Heights are from the steel insert's underside; angles at rest, opening positive.

- Plastic body joining a throttle shaft's insert, gear teeth and sensor magnets.
- Insert: 1.9 mm thick, three 3.5 mm key holes on radius 14.5, two 3.2 mm holes under the magnets. A 9 mm washer clamps it; a 12.7 mm lever sleeve ends just below.
- Mating gear at 0°: 12 teeth, module 1, shift +0.3, axis at 30.5, heights -1.7 to 5.1. Above it a wheel of radius 20.8, to 9.3.
- Travel -7° to +77°; tooth force 97 N. A housing stop at 99°, beyond radius 20.5 and up to height 2.3, meets the gear's end face at full opening; a screw meets the insert's tab at -7°.
- Two magnets, 4 x 6 x 5 high, at 55° and 235°, inner faces 5.4 from the axis, heights 4.1 to 9.1.
- Spring leg at 85°, 1.5 mm wire, height -1.8, reach 12.6; pushes toward opening.
- Lever: brim top at -1.3, with a window from 72° to 175°, down to -7.1, for the spring's legs and what holds them; its lug, beyond radius 13.7, is driven from 22°.
- Wound while held 2 mm high.
- -40 to 120 °C, greased; 100,000 a year.

One shot of PA6-GF30 round insert and magnets fixes teeth, shaft flats and field to each other without later fitting. The plastic keys through the insert's holes.

Only 84° is used, so the gear is a sector: 15 of 49 teeth, from -88° to 22°. Its end face at 22° drives the lever's lug and meets the housing's stop at full opening. The teeth are 5.4 mm wide, 18 N per mm at full load. A shift of -0.3 matches the mating gear's +0.3 and keeps the 30.5 mm centre distance.

The magnets sit in a narrow block that closes 0.8 mm over their tops. It stands upright at mid travel, so it clears the wheel at both ends. Openings in the block let the mould grip each magnet from above, at its sides and ends, and by a pin from below.

A peg 4.1 mm long hangs down behind the spring's leg. It is long enough to keep the leg while the gear is held 2 mm high.

CAD program (CadQuery, mm):

```python
"""Sector gear. The shaft's axis is y, which runs from the throttle's bore (y = 0) toward the cover.
The brief's height 0, the insert's underside, is y = 48.2. Angles run from +x toward +z."""

import math
import cadquery as cq

DRAFT = 2
SHUT, REST, OPEN = 6, 13, 90  # the plate's angle from square to the bore
SLOW = (1, 12, 49)
SHIFT = 0.3
BACKLASH = 0.12
TOOTH = 360 / SLOW[2]
SECTOR_Y, WEB_TOP, SECTOR_TOP, SECTOR_R, SECTOR_FAN = 47.3, 51.2, 52.7, 13.2, (-12 * TOOTH, 3 * TOOTH)
INSERT_Y, INSERT_T, INSERT_R, KEY_HOLES = 48.2, 1.9, 19, (14.5, 3.5, (-65, -35, -5))
MAGNET_T, MAGNET_W, MAGNET_H, MAGNET_R, MAGNET_Y, MAGNET_WALL = 4, 6, 5, 5.4, 52.3, 0.8  # about 30 mT across the sensor
MAGNET_ANGLE = 90 + REST - (SHUT + OPEN) / 2  # they stand upright at mid travel, clear of the idler
END_STOP, SUPPORT_D, SUPPORT_HOLE, SUPPORT_R = (1.5, 2), 1.5, 3.2, 7.75  # the mould's stops beside the magnets and its pins under them
STOP_X = -11
STOP_Z = -17.5
NAVE_R = 6.35
CATCH = 2
DEFAULT = dict(wire=1.5, r=7.85, reach=12.6, last=85 - 3 * 360)
LEAN = math.tan(math.radians(DRAFT))


def polar(r, angle):
    return r * math.cos(math.radians(angle)), r * math.sin(math.radians(angle))


def fore(y):
    """Workplane (x, z) that looks toward the bore."""
    return cq.Workplane("XZ", origin=(0, y, 0))


def aft(y):
    """Workplane that looks toward the cover, with its x along the line that joins the magnets."""
    x, z = polar(1, MAGNET_ANGLE)
    return cq.Workplane(cq.Plane(origin=(0, y, 0), xDir=(x, 0, z), normal=(0, 1, 0)))


def fan(inner, outer, start, end):
    middle = (start + end) / 2
    a, b, c, d = polar(inner, start), polar(outer, start), polar(outer, end), polar(inner, end)
    return (
        cq.Sketch()
        .segment(a, b)
        .arc(b, polar(outer, middle), c)
        .segment(c, d)
        .arc(d, polar(inner, middle), a)
        .assemble()
    )


def knee(spring):
    """The radius at which a leg's straight part begins."""
    return math.sqrt(spring["r"] * (spring["r"] + 4 * spring["wire"]))


def peg(workplane, inner, outer, end, inset=0, corner=0.3):
    """Outline of a curved peg from the angle 0 to `end`, with round corners, drawn in by `inset`."""
    a = math.degrees(math.asin(corner / (inner + corner)))
    b = math.degrees(math.asin(corner / (outer - corner)))
    near, far = polar(inner + corner, a), polar(outer - corner, b)

    def around(centre, angle):
        u, v = polar(corner - inset, angle)
        return centre[0] + u, centre[1] + v

    first = [
        around(near, a - 180),
        around(near, (a - 270) / 2),
        around(near, -90),
        around(far, -90),
        around(far, (b - 90) / 2),
        around(far, b),
    ]
    c, s = polar(1, end)
    last = [(u * c + v * s, u * s - v * c) for u, v in first]  # the other flank mirrors the first
    return (
        workplane.moveTo(*first[0])
        .threePointArc(first[1], first[2])
        .lineTo(*first[3])
        .threePointArc(first[4], first[5])
        .threePointArc(polar(outer - inset, end / 2), last[5])
        .threePointArc(last[4], last[3])
        .lineTo(*last[2])
        .threePointArc(last[1], last[0])
        .threePointArc(polar(inner + inset, end / 2), first[0])
        .close()
    )


def teeth(workplane, module, count, shift, first=0):
    """Outline of a 20 degree involute gear with round roots and a tooth at the angle `first`."""
    pitch, pressure, step = module * count / 2, math.radians(20), 360 / count
    base, root, tip = pitch * math.cos(pressure), pitch + module * (shift - 1.4), pitch + module * (shift + 1)
    involute = lambda a: math.tan(a) - a
    half = (math.pi / 2 + 2 * shift * math.tan(pressure) - BACKLASH) / count + involute(pressure)
    foot = max(base, root + 0.2 * module)
    flank = [(r, math.degrees(half - involute(math.acos(base / r)))) for r in (foot, (2 * foot + tip) / 3, tip)]
    outline = workplane.moveTo(*polar(foot, first - flank[0][1]))
    for a in (first + k * step for k in range(count)):
        up, down = ([polar(r, a + side * w) for r, w in flank] for side in (-1, 1))
        outline = (
            outline.threePointArc(up[1], up[2])
            .lineTo(*down[2])
            .threePointArc(down[1], down[0])
            .threePointArc(polar(root, a + step / 2), polar(foot, a + step - flank[0][1]))
        )
    return outline.close()


def support_places():
    return [polar(SUPPORT_R, MAGNET_ANGLE + turn) for turn in (0, 180)]


def make_stop_tab():
    """The insert's tab, which meets the stop screw square when the plate is shut."""
    return (
        fore(INSERT_Y + INSERT_T)
        .polyline([(STOP_X, 0), (STOP_X, STOP_Z - 3.5), (0, STOP_Z - 3.5), (0, 0)])
        .close()
        .extrude(INSERT_T)
        .edges("|Y and <Z")
        .fillet(1)
        .rotate((0, 0, 0), (0, -1, 0), REST - SHUT)
    )


def make_gear_insert():
    radius, hole, angles = KEY_HOLES
    face = fore(INSERT_Y + INSERT_T)
    return (
        face.circle(-STOP_X + 0.5)
        .extrude(INSERT_T)
        .union(face.placeSketch(fan(5, INSERT_R, SECTOR_FAN[0] - 5, SECTOR_FAN[1] - 5)).extrude(INSERT_T))
        .union(make_stop_tab())
        .edges("|Y")
        .filter(lambda e: e.Center().x > 0 and e.Center().z > 0)
        .fillet(1)
        # the plastic keys through these
        .cut(face.pushPoints([polar(radius, a) for a in angles]).circle(hole / 2).extrude(INSERT_T))
        # the mould's pins reach the magnets through these
        .cut(face.pushPoints(support_places()).circle(SUPPORT_HOLE / 2).extrude(INSERT_T))
    )


def make_magnets():
    """Bought. Both are magnetised after moulding, along the line that joins them."""
    return (
        aft(MAGNET_Y + MAGNET_H / 2)
        .rarray(2 * MAGNET_R + MAGNET_T, 1, 2, 1)
        .box(MAGNET_T, MAGNET_W, MAGNET_H)
    )


top, wall = MAGNET_Y + MAGNET_H + MAGNET_WALL, MAGNET_WALL + 0.2


def mould_room(length, width, x=0, y=0):
    """The room of a part of the mould beside the magnets, which widens by a degree toward the cover."""
    depth = top - MAGNET_Y
    flare = 2 * depth * math.tan(math.radians(1))
    return (
        aft(MAGNET_Y)
        .center(x, y)
        .rect(length, width)
        .workplane(offset=depth)
        .rect(length + flare, width + flare)
        .loft(ruled=True)
    )


gear = (
    fore(WEB_TOP)
    .circle(SECTOR_R)
    .extrude(WEB_TOP - SECTOR_Y)
    .union(fore(WEB_TOP).placeSketch(fan(5, 21.5, *SECTOR_FAN)).extrude(WEB_TOP - SECTOR_Y))
)

rim = (
    teeth(fore(SECTOR_TOP), SLOW[0], SLOW[2], -SHIFT, TOOTH / 2)
    .extrude(SECTOR_TOP - SECTOR_Y)
    .intersect(fore(SECTOR_TOP).placeSketch(fan(20.5, 30, *SECTOR_FAN)).extrude(SECTOR_TOP - SECTOR_Y))
)
gear = gear.union(rim)

# closes round both ends of each magnet
housing = (
    cq.Sketch()
    .rect(2 * (MAGNET_R + MAGNET_T + wall), MAGNET_W + 2 * wall)
    .vertices()
    .fillet(1.2)
)
gear = gear.union(aft(WEB_TOP).placeSketch(housing).extrude(top - WEB_TOP, taper=1))

# where the mould holds them: a fork over top and sides, and a stop at each end
gear = gear.cut(mould_room(2 * SECTOR_R, MAGNET_W / 2))
for x in (-MAGNET_R - MAGNET_T / 2, MAGNET_R + MAGNET_T / 2):
    for y in (-(MAGNET_W + END_STOP[1]) / 2, (MAGNET_W + END_STOP[1]) / 2):
        gear = gear.cut(mould_room(*END_STOP, x, y))

# the room of the mould's two pins, which bear on the magnets' undersides; their feet shut on the insert
for d, end in ((SUPPORT_HOLE + 1, INSERT_Y), (SUPPORT_D, MAGNET_Y)):
    gear = gear.cut(fore(end).pushPoints(support_places()).circle(d / 2).extrude(end - SECTOR_Y))

bore = (
    cq.Workplane("XY")
    .polyline([
        (0, SECTOR_Y),
        (NAVE_R + 0.5, SECTOR_Y),
        (NAVE_R + 0.5, INSERT_Y),
        (4.7, INSERT_Y),
        (4.7, INSERT_Y + INSERT_T),
        (4.8, top),
        (0, top),
    ])
    .close()
    .revolve(360, (0, 0, 0), (0, 1, 0))
)
gear = gear.cut(bore)

# long enough to keep the default spring's leg while the gear is lifted over the lever's lug
length = CATCH + 2.1
flank = (
    fore(SECTOR_Y)
    .transformed(rotate=(0, 0, DEFAULT["last"]))
    .center(0, DEFAULT["wire"] / 2 - LEAN / 2)
)
foot = peg(flank, knee(DEFAULT), DEFAULT["reach"], 24)
catch = peg(
    foot.workplane(offset=length),
    knee(DEFAULT),
    DEFAULT["reach"],
    24,
    inset=length * math.tan(math.radians(DRAFT / 2)),
).loft(ruled=True)
gear = gear.union(catch)

gear = gear.cut(make_gear_insert()).cut(make_magnets())

result = gear
```
